Two status lights on top of an instrument, a long one and a short one in the same line, are lit by small LEDs on a circuit board below; this part brings the light up. Measured from the board's top, the cover's underside is at 5.8 mm and its outer face at 8.35, and the cover has two slots 2.9 mm wide, their corners rounded to 0.55 mm: one 21.9 long centred at −2.25 mm along the line, one 2.4 long centred at +12. The lights should end flush with the cover, stay put when wiped, and look separate; 4,000 instruments are built a year.

Both lights lie in one line and have the same width, so a single flat piece can serve them. It is laser cut from 2.5 mm acrylic, which carries light well and leaves 0.2 mm each side in the slots, and 0.05 mm at their rounded corners. Sheet sold as 2.5 mm can be up to 2.75 mm thick, and above 2.65 mm the tongues jam at those corners, so the sheet is measured first and only used if it is no thicker than 2.5 mm.

Two tongues, 21.5 and 2 mm long, rise through the cover and end flush with it. The 30 mm wide body below them has shoulders that meet the cover's underside, where it is bonded; it can't be pushed out through the slots.

A 2.5 mm gap between the tongues runs down into the body and leaves a bridge only 1.5 mm high. That keeps it one piece to handle while little light crosses over. The underside is cut away by 1.5 mm between two end feet, which makes room for the LEDs.

CAD program (CadQuery, mm):

```python
"""Light bar. Bonded under the cap, over its lamps; the bar and the small lamp reach through the top.

y points up; y = 0 is the underside of the feet, 0.4 mm above the board's top.
"""

import cadquery as cq

HEIGHT = 98
FILM_T = 0.25
CAP_T = 2.3
CAP_TOP = HEIGHT - FILM_T
CAP_Z = CAP_TOP - CAP_T
BAR_T = 2.5
BAR_SPANS = [(-13, 8.5), (11, 13)]
BAR_END = 15
SWITCH_H = 8
KEY_PLAY = 0.1
DISPLAY_TOP = CAP_TOP - KEY_PLAY - SWITCH_H
LAMP_Z = DISPLAY_TOP + 0.4

shoulder, top, bridge = CAP_Z - LAMP_Z, HEIGHT - LAMP_Z, 1.5
(bar_low, bar_high), (lamp_low, lamp_high) = BAR_SPANS

result = (
    cq.Workplane("XY")
    .polyline([
        (-BAR_END, 0),
        (-BAR_END + bridge, 0),
        (-BAR_END + bridge, bridge),
        (BAR_END - bridge, bridge),
        (BAR_END - bridge, 0),
        (BAR_END, 0),
        (BAR_END, shoulder),
        (lamp_high, shoulder),
        (lamp_high, top),
        (lamp_low, top),
        (lamp_low, 2 * bridge),
        (bar_high, 2 * bridge),
        (bar_high, top),
        (bar_low, top),
        (bar_low, shoulder),
        (-BAR_END, shoulder),
    ])
    .close()
    .extrude(BAR_T)
)
```
